Three 4.2 mm leads run from a drone motor's hot winding down into the controller case below, through a slot in the case's 1.6 mm roof, 40 mm across the arm and 13 mm along it, centred 39.5 mm from the rotor's axis. The leads stand 41 mm from that axis, at 160, 180 and 200 degrees, and bend away just under the roof; the motor's base, 100 mm across, has its flat underside 4 mm above the roof, and each lead comes down through the middle of a 10 mm vent in it. Design the seal that keeps rain out of the slot, whichever way up the motor is mounted, for 3,000 motors a year.

The motor's base is already held 4 mm above the roof, so it can press the seal and no fastener is needed. The flange is moulded 4.6 mm thick and is squeezed by 0.6 mm. It overlaps the slot by 2 mm all round, and its ends reach 50 mm from the rotor's axis, just to the base's edge.

Silicone is chosen because the leads bring heat straight from the winding. It is compression-moulded and parted at the flange.

A spigot 2.5 mm deep fills the slot with 0.2 mm of squeeze on each side and places the seal. Each lead has its own 4 mm hole, 0.2 mm under its size. The holes flare to 7.2 mm at the lower end, so that the leads can bend there without levering their seals open.

The model, in CadQuery:

```python
"""Phase grommet. The motor base squeezes its flange onto the case's roof, which lies at z = 0; the holes flare where the leads bend away."""

import math
import cadquery as cq

LEAD_GRIP, SEAL_GRIP = 0.2, 0.4  # the grommets' holes are this much under their leads, and their bodies over their seats
PHASE_D = 4.2
PHASE_ANGLES, PHASE_SLOT_X, PHASE_SLOT, PHASE_FLANGE, PHASE_SPIGOT = [160, 180, 200], -39.5, (40, 13), (2, 4.6), 2.5
RIM_VENT_R = 41


def polar(r, degrees):
    return r * math.cos(math.radians(degrees)), r * math.sin(math.radians(degrees))


def phase_leads():
    """Each runs through a vent of the motor base."""
    return [polar(RIM_VENT_R, angle) for angle in PHASE_ANGLES]


def phase_slot(more=0):
    return (
        cq.Workplane("XY")
        .center(PHASE_SLOT_X, 0)
        .slot2D(PHASE_SLOT[0] + 2 * more, PHASE_SLOT[1] + 2 * more, 90)
    )


leads = cq.Workplane("XY", origin=(0, 0, -PHASE_SPIGOT)).pushPoints(phase_leads())
holes = leads.circle((PHASE_D - LEAD_GRIP) / 2).extrude(PHASE_SPIGOT + PHASE_FLANGE[1])
flare = cq.Solid.makeCone(PHASE_D / 2 + 1.5, (PHASE_D - LEAD_GRIP) / 2, PHASE_SPIGOT + 1)
flares = leads.eachpoint(lambda loc: flare.moved(loc), True)

grommet = (
    phase_slot(PHASE_FLANGE[0])
    .extrude(PHASE_FLANGE[1])
    .union(phase_slot(SEAL_GRIP / 2).extrude(-PHASE_SPIGOT))
    .cut(holes)
    .cut(flares)
)

result = grommet
```
